- Closes the bevel gear chamber in a robot's wrist, and holds one bearing of the tilt shaft.
- Datum: tilt axis. y runs along it, z up.
- Housing: outer face at y −40, chamber 84 mm across, starting at y −26. A recess and threads will be cut to suit the cover. The housing ends 55 mm below the axis, and another gear room starts 66 mm above it.
- Bearing: sealed on both sides, 42 mm outside, 12 mm wide, with its inner end at y −26.
- Shaft and spacer: up to 25 mm across, passing out through the cover.
- Moving hand: swings past at y −41.
- Load: up to 4.5 kN across the axis. Grease inside, dust outside.
- Yearly need: 60.

The hand passes 1 mm outside the housing, so the cover has to lie flush and its screws must not stand out. It is a disc 14 mm thick, from y −40 to −26, held by six countersunk M4 screws.

It must overlap the 84 mm chamber by enough for those screws, which takes a rim of 109.9 mm. Centred on the tilt axis, that rim would reach the housing's bottom edge, 55 mm down. Set 3 mm higher, it leaves 3 mm of wall below and 8 mm under the gear room above.

The bearing seat is 12 mm deep and 0.02 mm tight, and ends at a 2 mm lip with a 32 mm hole for shaft and spacer. At 4.5 kN the seat sees 4500/(42 x 12) = 9 MPa, light work for aluminium 6061-T6. The bearing's own seals close the 3.5 mm gap round the spacer, and the cover is bedded in liquid gasket to close the joint with the housing.

The rim locates the cover, and with it the bearing, so rim and seat are milled in one set-up. The outer face follows in soft jaws.

The part in FreeCAD (millimetres):

```python
"""Side cover. Origin on the tilt axis."""

import math
import FreeCAD as App
import Part
from FreeCAD import Vector


def polar(radius, angles, centre=(0, 0)):
    return [
        (centre[0] + radius * math.cos(math.radians(a)), centre[1] + radius * math.sin(math.radians(a)))
        for a in angles
    ]


CLEARANCE = {3: 3.4, 4: 4.5, 5: 5.5, 6: 6.6, 8: 9, 10: 11, 12: 13.5, 16: 17.5}
SUNK_HEAD = 2.24  # ISO 10642: head over thread
LEAD = 0.5  # lead-in of seats and spigots
PILOT_PLAY = 0.1  # of a pilot in a milled bore
SNUG = 0.02
HOUSING_W = 80
TILT_BEARING = (20, 42, 12)
CHAMBER_HALF = 26
LID_R = 55
LID_RISE = 3
SIDE_SCREWS = polar(49, (0, 45, 135, 180, 235, 305), (0, LID_RISE))
INWARD = Vector(0, 1, 0)
OUTWARD = Vector(0, -1, 0)


def seat(y, d, depth, lead=LEAD):
    """Cutters of a bearing seat that opens at y and goes toward -y."""
    return [
        Part.makeCone(d / 2 + lead, d / 2, lead, Vector(0, y, 0), OUTWARD),
        Part.makeCylinder(d / 2, depth - lead, Vector(0, y - lead, 0), OUTWARD),
    ]


def countersunk(x, y, z, size, depth):
    """Cutters of a countersunk screw hole that opens at y and goes toward +y."""
    head = SUNK_HEAD * size / 2
    hole = CLEARANCE[size] / 2
    sunk = head - hole
    return [
        Part.makeCone(head, hole, sunk, Vector(x, y, z), INWARD),
        Part.makeCylinder(hole, depth - sunk, Vector(x, y + sunk, z), INWARD),
    ]


half = HOUSING_W / 2
cover = Part.makeCylinder(LID_R - PILOT_PLAY / 2, half - CHAMBER_HALF, Vector(0, -CHAMBER_HALF, LID_RISE), OUTWARD)
inner_rim = [e for e in cover.Edges if abs(e.CenterOfMass.y + CHAMBER_HALF) < 0.01]
cover = cover.makeChamfer(LEAD, inner_rim)

cutters = seat(-CHAMBER_HALF, TILT_BEARING[1] - SNUG, TILT_BEARING[2])
cutters.append(Part.makeCylinder(32 / 2, 5, Vector(0, -half, 0), INWARD))
for x, z in SIDE_SCREWS:
    cutters += countersunk(x, -half, z, 4, half - CHAMBER_HALF)
for cutter in cutters:
    cover = cover.cut(cutter)

result = cover.removeSplitter()
Part.show(result)
```
